The two halves of a small wrist-worn controller housing meet at a flat seam that must keep out dripping water and sweat, to IP22.

- The lower half's rim is 57.4 × 40 outside, with 4.2 mm corners. A locating lip rises inside it, 53.4 × 36 with 2.2 mm corners, at least 1 mm high all round.
- The upper half has a wall 1.8 thick with the same outside.
- Four 2.2 mm screws draw the halves together until hard stops leave 1.0 mm between the rims.
- Both halves are sintered nylon, so the faces are slightly rough, and their plastic posts should not be loaded much.
- The housing is opened now and then to change its cell.

One seal a housing, 100 a year.

The stops fix the gap at 1.0 mm, so what is left to choose is how hard the seal pushes back. Solid rubber would load the posts heavily and bridge the rough nylon poorly. Closed-cell silicone sponge follows the surface and holds no water.

At 1.5 mm free thickness it is squeezed by a third. Taking 0.1 MPa for that squeeze, on a ring about 181 mm round and 1.8 wide, of which the upper half's wall covers 1.6, the four screws share some 29 N.

The ring is cut in one piece from sheet, so there is no joint to leak. Its inner edge is the lip's own outline, 53.4 × 36, which holds it in place without glue and lets it be replaced. Its outer edge, 57.0 × 39.6, stays 0.2 inside the housing's wall, so nothing stands out to catch.

The model, in build123d:

```python
"""Case gasket. Closed-cell silicone sponge, drawn at its free thickness; the lid squeezes it by a third."""

from build123d import *

BOARD_L = 46
BOARD_W = 32
BOARD_R = 2
CASE_PLAY = 0.4
CASE_WALL = 1.8
PORT_BAY = 3.6  # extra room inside the housing, on the board's +Y side, for the cap of a slide switch
FOAM_T = 1.5
LIP_PLAY = 0.2
LOOM_BAY = 7


def case_outline(offset):
    """The board's outline with the bays for loom and ports, grown by the board's play and a further offset."""
    grow = CASE_PLAY + offset
    with BuildSketch() as outline:
        with Locations((LOOM_BAY / 2, PORT_BAY / 2)):
            RectangleRounded(BOARD_L + LOOM_BAY + 2 * grow, BOARD_W + PORT_BAY + 2 * grow, BOARD_R + grow)
    return outline.sketch


with BuildPart() as gasket:
    with BuildSketch():
        add(case_outline(CASE_WALL - LIP_PLAY))
        add(case_outline(-LIP_PLAY), mode=Mode.SUBTRACT)
    extrude(amount=FOAM_T)

result = gasket.part
```
